A track motor of a dredging robot hangs on a mounting plate, whose near face must stand 35 mm off the 5 mm chassis plate. Four of these parts, on a 150 mm circle at 45 degrees to the horizontal, hold it there. Each enters a 16.3 mm hole in the chassis plate and takes an M10 screw that has passed the 12 mm mounting plate. The worst case is 400 N m of motor torque together with 7 kN of belt pull, 58 mm beyond the mounting plate's near face. The motor passes through a hole whose edge is 17 mm from the part's axis. It is wet and gritty there. Eight go into a robot, 320 into a year's production.

Torque puts 400 / 0.075 / 4 = 1.3 kN across each boss and the belt another 1.75 kN. Held at both ends, a boss bends under about 3.1 kN x 35 / 2 = 54 N m. The belt's overhang adds some 3 kN along it.

A diameter of 22 mm with the M10 thread through it gives about 65 MPa for both together, and leaves 6 mm to the motor's hole. In the 16 mm spigot it would be about 180 MPa if the shoulder took nothing, still under the 205 MPa at which 316 yields. The boss is turned from 316 bright bar, so it can be welded to the chassis and left bare.

A 16 mm spigot, 5 mm long, fills the plate's thickness. It sets the boss in place, and its shoulder sets the 35 mm, so that the welder needs no gauge. The free ends are chamfered.

The model, in build123d:

```python
"""Motor boss."""

from math import atan2, cos, degrees, radians, sin
from build123d import *

LEAD_IN = 0.5


def polar(radius, angle, centre=(0, 0)):
    return centre[0] + radius * cos(radians(angle)), centre[1] + radius * sin(radians(angle))


FRAME_T = 5
SIDE_U = 119
INNER_U = SIDE_U + FRAME_T
MOTOR_U = 159
MOTOR_BOSS_D = 22
BOSS_SPIGOT = 16


def heading(a, b):
    return degrees(atan2(b[1] - a[1], b[0] - a[0]))


def outline(*corners, on=Plane.XY):
    """A polygon; a corner's third figure is its radius."""
    points = [c[:2] for c in corners]
    area = sum(a[0] * b[1] - b[0] * a[1] for a, b in zip(points, points[1:] + points[:1]))
    with BuildSketch(on) as sketch:
        Polygon(*(points if area > 0 else points[::-1]), align=None)
        for corner in corners:
            if len(corner) > 2 and corner[2]:
                fillet(sketch.vertices().sort_by_distance(corner[:2])[0], corner[2])
    return sketch.sketch


def section(*corners):
    """Half the section of a round piece as (radius, z); a corner's third figure is its chamfer."""
    points = []
    for before, corner, after in zip(corners[-1:] + corners[:-1], corners, corners[1:] + corners[:1]):
        points += [polar(corner[2], heading(corner, to), corner) for to in (before, after)] if len(corner) > 2 else [corner]
    return outline(*points, on=Plane.XZ)


diameter = MOTOR_BOSS_D
length = MOTOR_U - INNER_U
thread = 10

with BuildPart() as part:
    revolve(section((thread / 2, -FRAME_T), (BOSS_SPIGOT / 2, -FRAME_T, LEAD_IN), (BOSS_SPIGOT / 2, 0), (diameter / 2, 0), (diameter / 2, length, LEAD_IN), (thread / 2, length)), Axis.Z)

result = part.part
```
